A survey drone's thin fuselage needs a cross frame that also closes the front of its payload bay; 200 are wanted a year. Measured from the centreline, the nose and the ground, its rear face stands at y = 236 mm, where the fuselage is 160 mm wide outside and runs from z = 168 to 313 with a 1 mm ABS skin in two halves, joined at about z = 243 under an inner tape 16 mm wide and 0.25 thick. The bay's roof, with its top at z = 211, is bonded to the rear face and carries a 1 kg payload at up to 3 g; a battery 90 mm wide lies across the frame just above that level with cables out to x = ±66, a hatch ledge begins above z = 295, and rain water must be able to pass along the belly.

The frame has to be a wall below z = 211 and leave the way free above it. I cut it from 2 mm ABS sheet by laser: it bonds to the ABS skin with the same adhesive and grows with it.

Below the roof's level it is solid. Above, only two side strips about 8 mm wide run on up the skin, which leaves room for battery and cables. They stop at z = 291, under the hatch's ledge, and still stiffen both halves of the fuselage.

The outline lies 0.15 mm inside the skin for adhesive. Since the fuselage tapers, it follows the smaller of the sections at the sheet's two faces, so a square laser cut still goes in. From just below the seam upward the sides are cut back by up to 1 mm for the tape, and a small round notch at the lowest point lets water through.

CAD program (FreeCAD, mm):

```python
"""Bay frame. The payload bay's front wall, which runs on up both sides."""

import FreeCAD as App
import Part
from FreeCAD import Vector
import math

HULL = [  # station y, half width, top, bottom, fullness of the section (2 is an ellipse)
    (0, 10, 250, 230, 2.0), (10, 20, 259, 223, 2.1), (30, 34, 273, 212, 2.4), (70, 51, 287, 195, 2.9),
    (130, 67, 301, 179, 3.4), (210, 79, 311, 169, 3.8), (300, 82, 318, 166, 3.9), (400, 78, 322, 167, 3.9),
    (520, 67, 321, 175, 3.8), (640, 56, 315.5, 186, 3.6), (740, 48, 309, 198, 3.4), (860, 38, 300, 213, 3.1),
    (1010, 27, 291, 231, 2.7), (1120, 23, 287, 240, 2.3), (1202, 21, 286, 244, 2.0)]
HULL_JOINTS = (3, 995, 1202)  # the shells run from the camera's ring to the tail seat
PARTING, HULL_DRAFT = (239.5, 0.016), 1.2  # the plane between the two shells: z at the nose and rise; their draft from it
HULL_WALL = 1.0
HULL_FIT = HULL_WALL + 0.15  # what is bonded inside lies so far under the outside
SEAM_TAPE = (100, 980, 16, 0.25)  # glass tape backs the seam: from y, to y, width, thickness
FRAME_W = 9
FRAME_T = 2
BAY_FRAME_TOP = 291
DRAIN_D = 4
BAY_Y = (236, 375)
DECK_Z = 211
PUSHER_Z = 265


def between(rows, at, knots=None):
    """The row at a station, on smooth curves through the given rows that never overshoot them."""
    knots = knots or [r[0] for r in rows]
    k = min(max(sum(knot <= at for knot in knots) - 1, 0), len(rows) - 2)
    step = knots[k + 1] - knots[k]
    t, row = (at - knots[k]) / step, []
    for column in zip(*rows):
        rates = [(b - a) / (q - p) for a, b, p, q in zip(column, column[1:], knots, knots[1:])]
        slopes = [rates[0], *(2 * p * q / (p + q) if p * q > 0 else 0 for p, q in zip(rates, rates[1:])), rates[-1]]
        row.append((1 + 2 * t) * (1 - t) ** 2 * column[k] + t * t * (3 - 2 * t) * column[k + 1]
                   + step * t * (1 - t) * ((1 - t) * slopes[k] - t * slopes[k + 1]))
    return row


def hull_row(y, inset=0.0):
    """Half width, top, bottom and fullness of the fuselage at y, or of a surface so far inside it."""
    knots = [math.sqrt(r[0] + 12) for r in HULL]
    here, ahead, behind = (between(HULL, math.sqrt(y + d + 12), knots) for d in (0, -1, 1))
    width, top, bottom = (here[i] - way * inset * math.hypot(1, (behind[i] - ahead[i]) / 2) for i, way in ((1, 1), (2, 1), (3, -1)))
    outer, inner = (here[1] + (here[2] - here[3]) / 2) / 2, (width + (top - bottom) / 2) / 2
    shoulder = (outer * 0.5 ** (1 / here[4]) - (outer - inner) / math.sqrt(2)) / inner  # the wall is as thick on the diagonals
    return width, top, bottom, -1 / math.log2(shoulder)


def parting_z(y):
    """Height of the fuselage's widest line: on the shells' parting, and behind them rising to the pusher's axis."""
    (z, rise), (_, start, end) = PARTING, HULL_JOINTS
    return z + rise * y + (max(y - start, 0) / (end - start)) ** 2 * (PUSHER_Z - z - rise * end)


def hull_x(y, z, inset=0.0):
    """Half width of the fuselage at a height."""
    width, top, bottom, n = hull_row(y, inset)
    up = z - parting_z(y)
    return (width - math.tan(math.radians(HULL_DRAFT)) * abs(up)) * (1 - (up / ((top if up > 0 else bottom) - parting_z(y))) ** n) ** (1 / n)


def hull_z(x, y, side, inset=0.0):
    """Height of the fuselage's back (side 1) or belly (-1)."""
    width, top, bottom, n = hull_row(y, inset)
    high, up = (top if side > 0 else bottom) - parting_z(y), 0
    for _ in range(5):
        up = high * max(1 - abs(x / (width - math.tan(math.radians(HULL_DRAFT)) * abs(up))) ** n, 0) ** (1 / n)
    return parting_z(y) + up


def hull_points(y, inset, side, count=16):
    """x and z over the back or the belly, from the parting on the left to the right."""
    width, top, bottom, n = hull_row(y, inset)
    high, points = (top if side > 0 else bottom) - parting_z(y), []
    for k in range(count + 1):
        c, s = math.cos(k * math.pi / count), math.sin(k * math.pi / count) * (k < count)
        r = (abs(c) ** n + s ** n) ** (-1 / n)
        points.append(((width - math.tan(math.radians(HULL_DRAFT)) * abs(high) * r * s) * r * c, parting_z(y) + high * r * s))
    return points


def across(half):
    """An outline or pattern from its left half."""
    return [*half, *((-x, y) for x, y in reversed(half))]


def arcs(points):
    """Arcs through an odd number of points, three at a time."""
    points = [Vector(x, y, 0) for x, y in points]
    return [Part.Arc(*points[k:k + 3]).toShape() for k in range(0, len(points) - 1, 2)]


def frame_outline(y, inset):
    """Drawn flat: x across, y up; it clears the fuselage at both faces of the sheet."""
    edges = []
    for side in (1, -1):
        faces = [hull_points(at, inset, side, 28) for at in (y, y + FRAME_T)]
        points = [min(pair, key=lambda p: math.hypot(p[0], p[1] - parting_z(y))) for pair in zip(*faces)]
        points[0], points[-1] = ((x, parting_z(y)) for x, _ in (points[0], points[-1]))
        edges += arcs(points[::side])  # over the back, then back along the belly
    return Part.Face(Part.Wire(edges))


def frame_ring(y, floor=None):
    """A ring, solid up to a floor if it has one, with reliefs for the seam tape and a notch for water to pass."""
    room = frame_outline(y, FRAME_W).extrude(Vector(0, 0, FRAME_T))
    if floor:
        room = room.cut(Part.makeBox(200, 100, FRAME_T, Vector(-100, floor - 100, 0)))
    ring = frame_outline(y, HULL_FIT).extrude(Vector(0, 0, FRAME_T)).cut(room)
    if y > SEAM_TAPE[0]:
        for x, z in across([(hull_x(y, parting_z(y), HULL_FIT) + 1, parting_z(y) - SEAM_TAPE[2] / 2 - 1)]):
            ring = ring.cut(Part.makeBox(4, 100, FRAME_T, Vector(x - 2, z, 0)))
    return ring.cut(Part.makeCylinder(DRAIN_D / 2, FRAME_T, Vector(0, hull_z(0, y, -1, HULL_FIT) + 1, 0)))


y = BAY_Y[0] - FRAME_T
top = BAY_FRAME_TOP
width = 200
floor = DECK_Z

frame = frame_ring(y, floor)
frame = frame.cut(Part.makeBox(width, 100, FRAME_T, Vector(-width / 2, top, 0)))

result = frame
Part.show(result)
```
